The upper end of a robot's lifting shaft turns in two 12 × 24 × 6 mm ball bearings, carried by an arm 16 mm thick. The shaft's true line is set elsewhere and may lie up to 0.5 mm off the arm's 29 mm hole, so the bearings need a holder that can find this line before it is fixed. The arm's seat round the hole is 13 mm above its underside. A 2 mm retainer lies over the bearings, with three M3 screws on a 36 mm circle that reach down into the arm. Expect 160 N sideways and 330 N along the shaft, and a need for 200 a year.

The holder is a flanged cup. Its 28 mm body has 0.5 mm of room all round in the arm's hole, and the three screw holes are 4.2 mm for M3, which allows 0.6 mm. It can slide on its flange until the shaft has centred it, and the retainer's screws then fix it.

The same screws have to clamp the bearings. I end the housing 0.3 mm below the arm's top, so the bearing pair stands proud and the retainer presses on the outer rings. A downward load passes from them to a shoulder 1.5 mm wide, and through the 2.7 mm flange into the arm.

The bearing seat is 24 mm across, which leaves a 2 mm wall. The flange is 43 mm across to take in the screws.

It is turned from 6061. Seat, shoulder and flange must be cut in line, since the flange's face decides whether the bearings sit square.

The model, in OpenSCAD:

```openscad
// Quill housing. The lifting shaft, or quill, centres it, at the bottom of the stroke, before the retainer's screws are tightened.
//
// The z axis is the shaft's line and points up; the arm's underside is at z = 90 and its top at z = 106.

$fn = 96;
eps = 0.01;

LEAD_IN = 0.5;
BEARING_NIP = 0.3;
ARM_Z = [90, 106];
QUILL_BEARING = [12, 24, 6];  // bore, outside, width
QUILL_PCD = 36;
HOUSING_D = 28;
HOUSING_FLANGE = 43;
HOUSING_SEAT = 103;
SCREW_HOLE = 4.2;

top = ARM_Z[1] - BEARING_NIP;

// The housing, with a seat for a pair of bearings, a lead-in and a shoulder for the outer ring.
module housing() {
    seat_r = QUILL_BEARING[1] / 2;
    shoulder_r = (QUILL_BEARING[1] - 3) / 2;
    shoulder_z = ARM_Z[1] - 2 * QUILL_BEARING[2];

    rotate_extrude()
        polygon([
            [shoulder_r, ARM_Z[0]],
            [HOUSING_D / 2, ARM_Z[0]],
            [HOUSING_D / 2, HOUSING_SEAT],
            [HOUSING_FLANGE / 2, HOUSING_SEAT],
            [HOUSING_FLANGE / 2, top],
            [seat_r + LEAD_IN, top],
            [seat_r, top - LEAD_IN],
            [seat_r, shoulder_z],
            [shoulder_r, shoulder_z]
        ]);
}

// Holes for the retainer's screws, through the flange.
module screw_holes() {
    for (k = [0:2])
        rotate([0, 0, 90 + 120 * k])
            translate([QUILL_PCD / 2, 0, HOUSING_SEAT - eps])
                cylinder(d = SCREW_HOLE, h = top - HOUSING_SEAT + 2 * eps);
}

difference() {
    housing();
    screw_holes();
}
```
